Job: insulate three phase bars at 440 V from each other and from the outlet contacts above them, and end the stroke of 21 release buttons.

Measured from the block's left side (x), foot (y) and back (z):

- Bars 3 mm thick at x = 18.75, 24.35 and 29.95, tops at z = 18. Fingers 6 mm wide rise from them to z = 20, one every 13 mm from y = 12.5 to 272.5, each bar in turn.
- It goes in sideways from the right, after the first two bars and before the third. A sheet already covers those two up to z = 18.8, also where this part's slots cross the first bar, and hangs down between them.
- Only then is the whole pack lowered from the front into a trough. Fixed ribs stand there at x = 26.05 to 27.1, up to z = 17.9, and at x = 31.65 to 32.7, up to z = 19.1.
- The trough's foot wall ends at y = 6 and the ribs at y = 361. The first bar bends away to the left from y = 293.
- Contacts 8 mm wide stand on the fingers, in cells 11.1 mm wide. Each reaches from x = 14.4 to 34.5, over all three bars.
- Buttons 10.3 mm wide stop at z = 26.8, under 70 N.
- 30,000 a year.

Between sheet and contacts only 1.2 mm is left, so the body is a 1.2 mm plate, moulded in PA6-GF30 V0 for its tracking index and stiffness. Right of x = 27.3 there is no sheet, and the plate is 2 mm thick.

A plate that filled its gap everywhere would have no play, yet it must slide in under 14 contacts: the least excess in plate or sheet would jam it. So its top is sunk by 0.2 mm, to z = 19.8, between the two kerbs of each contact. That leaves 1.0 mm over the sheet, 1.8 mm to the right of it and 0.6 mm over the groove for the taller rib. The third bar goes in with its contacts over the plate, and gets the same play.

Sideways assembly sets the slots. They are 6.8 mm wide for the 6 mm fingers. Those for the first two bars are open to the left, and those for the third to the right.

A skirt 0.95 mm thick hangs to z = 12 between the second and third bars. It overlaps the fixed rib there by 5.9 mm. Further right, a groove takes the tip of the taller rib, so no straight gap is left.

Each contact has a kerb on both sides, 1.05 mm thick at its foot, in the 1.55 mm between contact and cell wall. The kerbs lengthen the path from one outlet to the next. Their tops are at z = 26.8, where they also stop the button on both sides. Nothing is undercut, so a two-plate mould will do.

The model, in build123d:

```python
"""Barrier. Slides in over the sheet, between the second bar (L1) and the third (L3): its skirt and groove overlap the fixed ribs, its kerbs the cells' walls"""

import math
from build123d import *

WIDTH = 37
FRONT = 53
DRAFT, WALL, RIB, PLAY = 0.6, 1.5, 1.2, 0.1
BAR_T, BAR_Z = 3, (6, 18)  # 36 mm2 on edge
LINER_T = 0.8
DECK = BAR_Z[1] + LINER_T
SEAM = DECK + RIB
FOOT = 6
PITCH, PHASE_WAYS, PHASE_X = 13, 21, 29.6
N_PITCH = 22.2
N_WAYS = 6
N_FIRST = 7.3
MODULE = PHASE_WAYS * PITCH / 2
HEAD = FOOT + 2 * MODULE
MODULES_Y = [FOOT, FOOT + MODULE]
N_CELLS = [N_FIRST + i * N_PITCH for i in range(N_WAYS)]
N_Y = [m + y for m in MODULES_Y for y in N_CELLS][::-1]
PHASE_Y = [HEAD - (i + 0.5) * PITCH for i in range(PHASE_WAYS)]
BUTTON_Z = (32.8, FRONT - RIB)
STROKE = 6
KERB_Y = (4.25, 5.3)
KERB_TOP = BUTTON_Z[0] - STROKE
KERB_DRAFT = 0.5
CONTACT_X = (-15.2, 4.9)
BAR_PITCH, MIDDLE_BAR = 5.6, 24.35
BAR_X = {"N": 7, "L1": MIDDLE_BAR, "L2": MIDDLE_BAR - BAR_PITCH, "L3": MIDDLE_BAR + BAR_PITCH}
FINGER_W, N_FINGER = 6, 1.5  # 18 mm2 of weld under each contact
JOGGLE_Y = 293
CHANNEL, SLOT_W = BAR_T / 2 + 2 * PLAY, FINGER_W + 8 * PLAY
RIB_T = 1.05
RIBS_END = 361
SKIRT_T = 0.95
SKIRT_END = 12
BARRIER_X, BARRIER_Y, LINER_LIP, TONGUE_TOP = (14.8, 33.9), (FOOT + 2 * PLAY, JOGGLE_Y - 1), 1, 19.1
SPINE_X = (BAR_X["L2"] + CHANNEL, BAR_X["L3"] - CHANNEL)
FINGERS_Y = {"N": [y + N_FINGER for y in N_Y], "L1": PHASE_Y[::3], "L2": PHASE_Y[1::3], "L3": PHASE_Y[2::3]}
CUT = Mode.SUBTRACT


def about(middle, size):
    return middle - size / 2, middle + size / 2


def Prism(x, y, z, draft=0, along="z", mode=Mode.ADD):
    """A block over three spans; its draft narrows it from the start of one span (z, or y) to the end."""
    (start, end), across = (z, y) if along == "z" else (y, z)
    way = math.copysign(1, end - start)
    plane = (Plane((sum(x) / 2, sum(y) / 2, start), (1, 0, 0), (0, 0, way)) if along == "z"
             else Plane((sum(x) / 2, start, sum(z) / 2), (1, 0, 0), (0, way, 0)))
    w, d, h = abs(x[1] - x[0]), abs(across[1] - across[0]), abs(end - start)
    lean = h * math.tan(math.radians(draft))
    wedge = Solid.make_wedge(w, h, d, lean, lean, w - lean, d - lean, Plane((-w / 2, d / 2, 0), (1, 0, 0), (0, -1, 0)))
    return BasePartObject(Part([plane * wedge]), mode=mode)


def finger_slots(name, side):
    """Slots for a bar's fingers, open toward one side."""
    x = (BAR_X[name] - side * CHANNEL, BAR_X[name] + side * WIDTH)
    return [Prism(x, about(y, SLOT_W), (BAR_Z[1] - LINER_LIP if name == "L2" else BAR_Z[1], SEAM), mode=Mode.PRIVATE) for y in FINGERS_Y[name]]


skirt, spine, kerb = (SPINE_X[1] - SKIRT_T, SPINE_X[1]), (BARRIER_Y[0], RIBS_END), about(0, CONTACT_X[1] - CONTACT_X[0])
with BuildPart() as barrier:
    for x, y in ((BARRIER_X, BARRIER_Y), (SPINE_X, spine)):
        Prism(x, y, (DECK, SEAM))
        Prism((skirt[0], x[1]), y, (BAR_Z[1], DECK))
    Prism(skirt, spine, (BAR_Z[1], SKIRT_END), DRAFT)
    with Locations(*[(PHASE_X + sum(CONTACT_X) / 2, y) for y in PHASE_Y]), PolarLocations(0, 2):
        Prism(kerb, (KERB_Y[0], PITCH / 2), (DECK, SEAM))
        Prism(kerb, KERB_Y, (SEAM, KERB_TOP), KERB_DRAFT)
        Prism(kerb, (0, KERB_Y[0]), (SEAM - 2 * PLAY, SEAM), mode=CUT)  # play to slide in under the contacts
    Prism(about(BAR_X["L3"] + CHANNEL + RIB_T / 2, WALL), (0, RIBS_END), (BAR_Z[1], TONGUE_TOP + PLAY), mode=CUT)
    add(finger_slots("L2", -1) + finger_slots("L1", -1) + finger_slots("L3", 1), mode=CUT)
    split(bisect_by=Plane.ZX.offset(BARRIER_Y[0]))

result = barrier.part
```
